- Closes the end of a robot's upper arm round the elbow drive, against blast grit.
- Datum: the elbow axis, with the arm running back from it.
- It stands between two side plates, 114 mm apart, whose edges will be cut to its outline.
- One side plate has a round recess for the drive, 162 mm across and centred on the axis. Some steel must remain outside it.
- Inside, a reducer body of 135 mm diameter must stay clear.
- At the rear it meets the arm's floor, whose underside is level with the axis. At the front it ends under a flat rim, 142 mm above the axis.
- The drive's motor and gearbox are lowered in from the top, through an opening that reaches 55 mm ahead of the axis, and then moved forward until the gearbox reaches 65 mm ahead. The reducer comes in from the side, through the recessed plate.
- 20 a year.

Everything here is round about one axis, so the wall is too. An outer radius of 90 mm leaves 9 mm of side plate outside the 162 mm recess. With a 6 mm wall the inside is at 84 mm, and the reducer keeps 16.5 mm of air.

The bend starts at the arm's floor, passes under the axis and turns through 186°. From there a straight wall of 133 mm rises to the rim, leaning 6° back toward the arm. At the top its inner face is still about 70 mm ahead of the axis, beyond the opening and clear of the gearbox.

One strip of S235, about 416 × 114 × 6 mm, makes the whole wall. It is laser cut and rolled, which needs no tool of its own at 20 a year. The bend runs right to the strip's rear end, which rolls alone would leave flat, so that end is pre-bent first. Made from several flats it would have cross seams, and each could let grit in. This way only the edges are welded.

The model, in CadQuery:

```python
"""Elbow wrap. The elbow axis runs along z through x = 720, y = -75; the arm runs back from it along -x, and y is up."""

import math
import cadquery as cq

FOAM_GAP = 2
PLATE = 6
ARM_W = 140
ARM_H = 150
ARM_L = 720
ELBOW_R = 90
ELBOW_LEAN = 6
ELBOW_SEAT_T = 20
ARM_TOP = ARM_H / 2 - FOAM_GAP - PLATE  # of the walls, under their rim


def on_arc(radius, angle):
    """A point around the elbow axis."""
    return radius * math.cos(math.radians(angle)), radius * math.sin(math.radians(angle))


ELBOW_WALL = (ARM_H / 2 + ARM_TOP - ELBOW_R * math.sin(math.radians(ELBOW_LEAN))) / math.cos(math.radians(ELBOW_LEAN))
ELBOW_INNER_R = ELBOW_R - PLATE
ELBOW_MIDDLE = 180 + (180 + ELBOW_LEAN) / 2  # angle of the middle of the bend

wrap = (
    cq.Workplane("XY", origin=(ARM_L, -ARM_H / 2, 0))
    .moveTo(-ELBOW_R, 0)
    .threePointArc(on_arc(ELBOW_R, ELBOW_MIDDLE), on_arc(ELBOW_R, ELBOW_LEAN))
    .polarLine(ELBOW_WALL, 90 + ELBOW_LEAN)
    .polarLine(PLATE, 180 + ELBOW_LEAN)
    .polarLine(ELBOW_WALL, ELBOW_LEAN - 90)
    .threePointArc(on_arc(ELBOW_INNER_R, ELBOW_MIDDLE), (-ELBOW_INNER_R, 0))
    .close()
    .extrude(ARM_W - PLATE - ELBOW_SEAT_T)
)

result = wrap
```
